Two of these stand on the rear of a base plate and hold a sliding motor carrier 66 mm behind it, one on each side of the motor. With x measured from the output axis, two M5 screws reach 9 mm into the foot at x 54 and 75, and two 3 mm dowels stand 5.5 mm out of the plate at x 62.5 and 83.5; the carrier is clamped by M4 screws at x 53 and 73, and its guide, 62.8 mm wide, runs between the pair, whose middles are 73 mm apart. The carrier's lip hangs 10.5 mm toward the plate from x 84.5, must be able to move 6.5 mm inward, and carries an M4 screw, 59.6 mm behind the plate, that pushes inward on the part at x 78. A belt pulls the carrier toward the output axis with 135 N, 92 mm behind the plate; 400 are needed a year.

Flat 6061 bar, 10 mm thick, gives the whole profile in one milling cut. It puts the inner faces 63 mm apart, a 0.2 mm running fit for the guide, and leaves 2.5 mm beside each M5 thread.

The foot is 43 mm long, from x 45 to 88, so that both dowels land in it. Above 46 mm the right side steps back to x 78. That makes room for the lip and gives the tension screw a square face to push on. The step's inner corner has a 5.5 mm radius, which a stout cutter can leave.

Each piece takes half the belt pull: 67.5 N × 92 mm = 6.2 N m at the foot, or 2 MPa across 43 × 10 mm. The dowel holes are 3.05 mm, a sliding fit, so the part lifts off and returns to the same place.

The model, in CadQuery:

```python
"""Mount cheek. Lies flat, its foot on y = 0, with x from its left edge."""

import math
import cadquery as cq

EDGE = 0.3  # broken edge
DRILL_POINT = 140
PITCH = {3: 0.5, 4: 0.7, 5: 0.8, 10: 1.5}
TAP_DRILL = {3: 2.5, 4: 3.3, 5: 4.2, 10: 8.5}
PIN_FREE = 3.05
PLATE_T = 8
MOUNT_XS = (54, 75)
CHEEK_T, CHEEK_LEFT, CHEEK_NOTCH_X, CHEEK_END_Y = 10, 45, 78, 74
CHEEK_RIGHT, CHEEK_NOTCH_Y, CHEEK_NOTCH_R = 88, 54, 5.5
MOUNT_TAP, CLAMP_TAP = 12, 10
DOWEL_BESIDE, DOWEL_L, DOWEL_IN = 8.5, 10, 4.5  # a dowel to the right of each screw, clear of the recess for the screw's head in the base plate
DOWEL_XS = [x + DOWEL_BESIDE for x in MOUNT_XS]
PIN_ROOM = 0.8  # a dowel's hole runs this far past it
CLAMP_XS = (53, 73)


def drill_depth(thread, depth):
    """A blind tapped hole is drilled two pitches deeper than its thread."""
    return depth + 2 * PITCH[thread]


def point_length(d):
    return d / 2 / math.tan(math.radians(DRILL_POINT / 2))


def revolved(half_section):
    """A round piece about Z, from the (radius, z) points of its half section."""
    return cq.Workplane("XZ").polyline(half_section).close().revolve(360, (0, 0), (0, 1)).val()


def blind_hole(d, depth):
    """What a drill and a chamfer take out, from z = 0 down."""
    return revolved([
        (0, -depth - point_length(d)),
        (d / 2, -depth),
        (d / 2, -EDGE),
        (d / 2 + EDGE, 0),
        (0, 0),
    ])


def tapped_hole(thread, depth):
    """A blind tapped hole, from z = 0 down."""
    drill, drilled = TAP_DRILL[thread], drill_depth(thread, depth)
    return revolved([
        (0, -drilled - point_length(drill)),
        (drill / 2, -drilled),
        (drill / 2, -depth),
        (thread / 2, -depth),
        (thread / 2, -EDGE),
        (thread / 2 + EDGE, 0),
        (0, 0),
    ])


width, length = CHEEK_RIGHT - CHEEK_LEFT, CHEEK_END_Y - PLATE_T
notch = (CHEEK_NOTCH_X - CHEEK_LEFT, CHEEK_NOTCH_Y - PLATE_T)
mount_hole = tapped_hole(5, MOUNT_TAP)
dowel_hole = blind_hole(PIN_FREE, DOWEL_L - DOWEL_IN + PIN_ROOM)
clamp_hole = tapped_hole(4, CLAMP_TAP)

cheek = (
    cq.Workplane("XY")
    .polyline([(0, 0), (width, 0), (width, notch[1]), notch, (notch[0], length), (0, length)])
    .close()
    .extrude(CHEEK_T / 2, both=True)
    .edges(cq.selectors.NearestToPointSelector((*notch, 0)))
    .fillet(CHEEK_NOTCH_R)
)

# holes in the foot
cheek = (
    cheek.copyWorkplane(cq.Workplane("XZ"))
    .pushPoints([(x - CHEEK_LEFT, 0) for x in MOUNT_XS])
    .cutEach(lambda loc: mount_hole.moved(loc), True)
)
cheek = (
    cheek.copyWorkplane(cq.Workplane("XZ"))
    .pushPoints([(x - CHEEK_LEFT, 0) for x in DOWEL_XS])
    .cutEach(lambda loc: dowel_hole.moved(loc), True)
)

# holes in the far end
cheek = (
    cheek.copyWorkplane(cq.Workplane("ZX", origin=(0, length, 0)))
    .pushPoints([(0, x - CHEEK_LEFT) for x in CLAMP_XS])
    .cutEach(lambda loc: clamp_hole.moved(loc), True)
)

result = cheek
```
